Crews line up white show drones by eye, and this panel shows them which end is the front. It closes off the nose and holds a round black window. Coordinates are in mm: x across, z up from the ground, nose toward −y.

- It stands against the nose wall at y −84, about 28 wide, from z 64 to 96. The wall belongs to two shells that meet at z 85.5, and leans back 1° above and below that line.
- The upper shell is lowered into place after the panel is fixed, and must not catch on it.
- Two 2 mm thread-forming screws, 6 long, come through the wall from inside at x ±6, z 82.5.
- The window is a disc, 20 across at its back and 21 across 1 mm further out. The centre of its back lies at y −89.4, z 75.2, and it faces forward and 22° downward.
- Handling knocks and dew; 5,000 a year.

This is a shallow shell that carries no load, so it is injection moulded in PC-ABS and drawn straight forward off its core.

The front has two facets that meet in a ridge at z 85.5. The lower one leans 22° to suit the window. It is about 1.8 mm thick, so 1.2 mm remains under the window's 0.6 mm deep seat.

The seat is tilted 22° to the direction of draw. Its sides therefore flare by 26°, which frees them from the mould and also follows the window's tapered edge. A small pocket in the seat clears the gate mark on the window's back.

Below z 85.5 the rear edge follows the leaning wall. Above it the edge stays at y −84, so the upper shell can come down behind it. Two bosses, 4.4 mm across with 1.6 mm pilots, take the screws.

CAD program (build123d, mm):

```python
"""Nose panel."""

import math
from build123d import *

SPAN = 180
THIN_WALL = 1.2
DRAFT, BOSS_DRAFT = 1, 0.7
SLOPE = math.tan(math.radians(DRAFT))
BOSS_D = 4.4
PILOT_D = 1.6
SEAM = 78
NOSE_SEAM = 85.5
NOSE_Y = -84
CLIMB_Y = -55
PANEL_BACK, PANEL_FRONT = (NOSE_Y, 14.2, 63.6, 95.7), (-95, 10.2, 65.6, 91)  # station, half width, bottom, top
PANEL_RIDGE, PANEL_BROW, WINDOW_TILT = (-94.2, 85.5), 32, 22
WINDOW_D = 21
WINDOW_DROP = 11.3
WINDOW_SEAT = 0.6
PANEL_SCREW = (6, 82.5)  # x, z
WINDOW_RELIEF = (2.4, 0.5)  # a pocket in the seat takes the vestige of the window's gate: diameter, depth


def pairs(*points):
    """Each point, and its mirror image across the centre plane."""
    return [(side * x, *rest) for x, *rest in points for side in (1, -1)]


WINDOW_PLACE = Pos(0, *PANEL_RIDGE) * Rot(90 + WINDOW_TILT, 0, 0) * Pos(0, -WINDOW_DROP, -WINDOW_SEAT)


def outline(*corners):
    """A flat face in XY through (x, y), or (x, y, radius) for a round corner."""
    face = Face(Wire.make_polygon([c[:2] for c in corners]))
    for x, y, radius in (c for c in corners if len(c) == 3):
        face = face.fillet_2d(radius, [face.vertices().sort_by_distance((x, y, 0))[0]])
    return face if face.normal_at().Z > 0 else -face


def profile(*corners):
    """The same through (radius, height), to be revolved about Z."""
    return Plane.XZ * outline(*corners)


def turned(*corners):
    return Solid.revolve(profile(*corners), 360, Axis.Z)


def post(d, tip, root, draft=BOSS_DRAFT):
    """A boss or core pin: d across at the height of its tip, growing toward its root."""
    return turned((0, tip), (d / 2, tip), (d / 2 + abs(root - tip) * math.tan(math.radians(draft)), root), (0, root))


def rod(d, z0, z1):
    return post(d, z0, z1, 0)


def block(x0, x1, y0, y1, z0, z1):
    return Solid.make_box(x1 - x0, y1 - y0, z1 - z0, Plane((x0, y0, z0)))


def across(corners, half):
    """A prism along X through (y, z), half to each side."""
    return Solid.extrude(Plane.YZ.offset(-half) * outline(*corners), (2 * half, 0, 0))


def arch(y, half, base, crown, full, skirt=0):
    """A curve across Y from one foot over the crown to the other, drafted at its feet; skirt runs it on past them."""
    rise = crown - base
    a, b = Vector(half, y, base), Vector(half - 1.5 * SLOPE * full * abs(rise), y, base + full * rise)
    c, d = Vector(0.96 * full * half, y, crown), Vector(0, y, crown)

    def on(p, q):
        return p + (p - q) * skirt

    quarter = [on(on(on(a, b), on(b, c)), on(on(b, c), on(c, d))), on(on(b, c), on(c, d)), on(c, d)]
    return Edge.make_bspline(quarter + [Vector(-p.X, p.Y, p.Z) for p in reversed(quarter)], [0] * 4 + [1] * 2 + [2] * 4, 3)


def seam_at(y):
    return SEAM + max(CLIMB_Y - y, 0) * (NOSE_SEAM - SEAM) / (CLIMB_Y - NOSE_Y)


def between(front, rear, inset=0):
    """All between two cross walls, which lean away from the seam for draft."""
    far, (y0, z0), (y1, z1) = 50, (front + inset, seam_at(front)), (rear - inset, seam_at(rear))
    lean = far * SLOPE
    return across([(y0 + lean, z0 - far), (y0, z0), (y0 + lean, z0 + far), (y1 - lean, z1 + far), (y1, z1), (y1 - lean, z1 - far)], far)


def panel_body(inset=0):
    """The nose panel's faceted outside, or its room; both run on into the nose."""
    def ring(y, half, bottom, top):
        return Wire([arch(y, half - 1.1 * inset, NOSE_SEAM, top - 1.1 * inset, 0.63), arch(y, half - 1.1 * inset, NOSE_SEAM, bottom + 1.1 * inset, 0.8)])

    behind = [a + (a - b) * (0.1 + inset / 10) for a, b in zip(PANEL_BACK, PANEL_FRONT)]
    (y, z), far = PANEL_RIDGE, 30
    y += inset * 1.6
    facets = across([(y, z), (y + far * math.tan(math.radians(PANEL_BROW)), z + far), (y + far, z), (y + far * math.tan(math.radians(WINDOW_TILT)), z - far)], far)
    return Solid.make_loft([ring(*behind), ring(*PANEL_FRONT)]) & facets


def ring(bore, outside, width):
    with BuildPart() as part:
        with BuildSketch():
            Circle(outside / 2)
            Circle(bore / 2, mode=Mode.SUBTRACT)
        extrude(amount=width)
    return part.part


with BuildPart() as panel:
    add(panel_body())
    bosses = [Pos(x, NOSE_Y + 1, z) * Rot(90, 0, 0) for x, z in pairs(PANEL_SCREW)]
    add(panel_body(THIN_WALL).cut(*(at * post(BOSS_D, 0, 12) for at in bosses)), mode=Mode.SUBTRACT)
    add([between(NOSE_Y, 0), block(-SPAN, SPAN, NOSE_Y, 0, NOSE_SEAM, SPAN), *(at * rod(PILOT_D, 0, 6.6) for at in bosses)], mode=Mode.SUBTRACT)
    for d, floor in ((WINDOW_D - 0.8, 0), (WINDOW_RELIEF[0], -WINDOW_RELIEF[1])):
        add(WINDOW_PLACE * post(d, floor, WINDOW_SEAT + 0.5, WINDOW_TILT + 4), mode=Mode.SUBTRACT)

result = panel.part
```
